- Three wax baths slide back side by side and couple to their hoses here, without tools.
- Datum: the front face of a 1.9 mm steel bulkhead, on the middle bath's plug axis. The plug axes lie level, at 0 and ±120 mm.
- Each plug has a flange that must stop 30 mm in front of the bulkhead. Its nose reaches 18 mm further, 15.8 mm in diameter and bevelled to 13.8 at the tip. The O-ring has 2 mm cord in a groove of 12.6 mm diameter.
- The baths are 112 mm wide, with rear walls 33 mm in front of the bulkhead. They may arrive 1 mm off to either side.
- Behind each plug a G1/8 hose fitting with 7 mm of thread comes through an 18 mm hole in the bulkhead.
- Wax at 65 °C with some xylene, at -70 to +35 kPa.
- Yearly need: 400.

One bar carries all three sockets, so their pitch is fixed in the drilling jig. It is PVDF, which stands warm wax and xylene and conducts little heat to the bulkhead. Sawn 30 mm square bar gives the 30 mm depth at which the plug flanges stop.

Each socket is 16 mm in bore, which squeezes the 2 mm cord to 1.7, or 15%. It is 20 mm deep, 2 more than the nose. The mouth opens to 19 mm, so it catches a tip up to (19 - 13.8) / 2 = 2.6 mm off centre. A G1/8 port meets it from behind.

The two M4 screws sit at ±60 mm, where their 7 mm heads face the 8 mm gaps between baths. Behind a bath there are only 3 mm, too few for a 4 mm head.

Warming by 45 °C moves the outer sockets about 120 x 0.00012 x 45 = 0.65 mm, which the baths' side play takes up.

The model, in CadQuery:

```python
"""Wax socket block."""

import cadquery as cq

SOCKET_D, SOCKET_DEEP, BLOCK = 16, 20, 30
BATH_PITCH = 120
G8 = (9.73, 0.907)
SIDES = (-1, 1)


def row(pitch, count):
    return [(k - (count - 1) / 2) * pitch for k in range(count)]


def drilled(d, depth, flare):
    """Blind holes that end in the drill's point."""
    return (
        cq.Workplane("XY", origin=(0, -BLOCK, 0))
        .polyline(
            [
                (0, 0),
                (d / 2 + flare, 0),
                (d / 2, flare),
                (d / 2, depth),
                (0, depth + 0.3 * d),
            ]
        )
        .close()
        .revolve(360, (0, 0, 0), (0, 1, 0))
    )


pitch = BATH_PITCH
count = 3
screws = BATH_PITCH / 2

bar = cq.Workplane("XY", origin=(0, -BLOCK, 0)).box(
    pitch * (count - 1) + 40, BLOCK, BLOCK, centered=(True, False, True)
)

socket = drilled(SOCKET_D, SOCKET_DEEP, 1.5)
for x in row(pitch, count):
    bar = bar.cut(socket.translate((x, 0, 0)))

front = cq.Workplane("XZ", origin=(0, -BLOCK, 0))
bar = (
    bar.copyWorkplane(front)
    .pushPoints([(x, 0) for x in row(pitch, count)])
    .hole(G8[0], BLOCK)
    .copyWorkplane(front)
    .pushPoints([(s * screws, 0) for s in SIDES])
    .hole(4.5, BLOCK)
)

result = bar
```
